One flange has to serve two joints of a robot arm, 400 a year in all. It carries the gear's output into the next link. Datum: the front face of the output bearing's inner ring, plus toward the gear.

The ring is Ø119.96 outside, with twelve M12 threads on Ø96. A dust seal between z = 0 and 7 runs on Ø176. In one joint the flange enters a rim with its end face at z = −1: bore Ø184, 27 mm deep, in a wall of 9 mm, a 1.5 mm O-ring in its corner and twelve radial M8 × 20 countersunk screws at z = −15, their heads sunk 0.5 mm. In the other, with a like bore, twelve M10 screws on Ø156 come through the floor and stand 18 mm out of it, with an 8 mm dowel on Ø140 that stands 8 mm out. The M12 and M10 start at 0°, the M8 and the dowel at 15°.

It carries a wire tube, Ø33.96 at its end; keep a 30 mm bore. Worst tilting moment: 1,600 N m. The gear's peak torque: 1,530 N m.

Both joints need the same diameters, so I put both hole patterns in one turned piece. The M10 threads sit at every 30° and the radial M8 ones halfway between, so they pass each other.

The threads are short: an M8 × 20 screw gets about 11 mm of grip after crossing the rim. A tilting moment of 1,600 N m puts 2 × 1,600 / (12 × 0.092) = 2.9 kN across the worst of the twelve. The gear's peak torque adds 1,530 / (12 × 0.092) = 1.4 kN at right angles to that, which makes 3.2 kN in all. That is why I choose 7075 over a softer alloy.

A 14 mm web bolts to the bearing, in a Ø126 dish 14 mm deep. The M12 heads are 12 mm high, so they stay 2 mm below the front face and the flange can stand flat on a floor.

A collar reaches 7 mm over the bearing's ring: inside it centres on Ø120, outside it is the seal's track. Bare 7075 is too soft for that: dust under the lip would wear a groove in it. So the track is hard anodised, 0.04 mm thick, and polished to Ø176 before the flange is fitted; all else is masked, as the layer would use up the 0.04 mm of play in the Ø120 bore and in the wire tube's seat, and would tighten the threads and the dowel's hole. The spigot is Ø183.88, with a 2.1 mm nose at 45° that squeezes the O-ring. The wire tube is bonded into a seat 7 mm deep.

The part in CadQuery (millimetres):

```python
"""Large output flange."""

import math
import cadquery as cq

GAP = 1  # between a housing's face and the link that turns on it
RIM_PLAY = 0.12
NOSE = 2.1
BASE_CIRCLE = 156
TURRET_DOWEL, TURRET_DOWEL_AT, TURRET_DOWEL_IN = 140, 15, 8  # circle, angle and depth of the dowel that clocks J1 on the base

tube_bore = 30
tube_end = 34
TUBE_SEAT = 7

spigot = 184  # output flange
spigot_long = 27
rim_screw = (8, 20, 12)  # thread, length, count
track = 176
dust_seal = 7
pilot = 120
dish = 126
web = 14
output_screw = (12, 30, 12, 96)  # thread, length, count, circle

# The rim of the link that the spigot enters
seat = 202
band_wide = 30

COARSE = {8: 1.25, 10: 1.5}
TAP_DRILL = {8: 6.8, 10: 8.5}
CLEAR = {12: 13.5}
SUNK = 0.5  # how far a screw's head lies under the surface


def chamfered(points):
    """An outline whose corners may carry a chamfer as a third number."""
    out = []
    for before, point, after in zip([points[-1], *points], points, [*points[1:], points[0]]):
        if len(point) == 2:
            out.append(point)
            continue
        for other in (before, after):
            share = point[2] / math.dist(point[:2], other[:2])
            out.append((point[0] + (other[0] - point[0]) * share, point[1] + (other[1] - point[1]) * share))
    return out


def drilled(d, count, z, hole, depth, start=0):
    """Holes on a bolt circle, upward from z."""
    return cq.Workplane("XY", origin=(0, 0, z)).polarArray(d / 2, start, 360, count).circle(hole / 2).extrude(depth)


front = -GAP - spigot_long
rim = (spigot - RIM_PLAY) / 2

# The dust seal's track is hard anodised, 0.04 mm thick, and polished to the size given here; all else is masked.
outline = [
    (tube_bore / 2, -web, 1), (dish / 2, -web), (dish / 2, front, 1), (rim, front, NOSE), (rim, -GAP, 0.5), (track / 2, -GAP),
    (track / 2, dust_seal, 0.5), (pilot / 2, dust_seal, 0.5), (pilot / 2, 0), (tube_end / 2, 0, 0.5), (tube_end / 2, -TUBE_SEAT),
    (tube_bore / 2, -TUBE_SEAT),
]
flange = cq.Workplane("XZ").polyline(chamfered(outline)).close().revolve(360, (0, 0, 0), (0, 1, 0))

# Output screws
flange = flange.cut(drilled(output_screw[3], output_screw[2], -web, CLEAR[output_screw[0]], web))

# The threads in the spigot
m, length, count = rim_screw
wall = (seat - spigot) / 2
thread_depth = length + SUNK - wall + 1.5 * COARSE[m]
drill_depth = thread_depth + 2 * COARSE[m]
screw_z = -GAP - min(band_wide, spigot_long + 1) / 2
thread = cq.Workplane("YZ", origin=(spigot / 2 - thread_depth, 0, screw_z)).circle(m / 2).extrude(thread_depth + 0.2)
core = cq.Workplane("YZ", origin=(spigot / 2 - drill_depth, 0, screw_z)).circle(TAP_DRILL[m] / 2).extrude(drill_depth)
rim_hole = thread.union(core)
for k in range(count):
    flange = flange.cut(rim_hole.rotate((0, 0, 0), (0, 0, 1), 360 * (k + 0.5) / count))

# The threads and the dowel hole that hold it on the base
flange = (
    flange
    .cut(drilled(BASE_CIRCLE, 12, front, 10, 21))
    .cut(drilled(BASE_CIRCLE, 12, front, TAP_DRILL[10], 21 + 2 * COARSE[10]))
    .cut(drilled(TURRET_DOWEL, 1, front, 8, TURRET_DOWEL_IN + 1, start=TURRET_DOWEL_AT))
)

result = flange
```
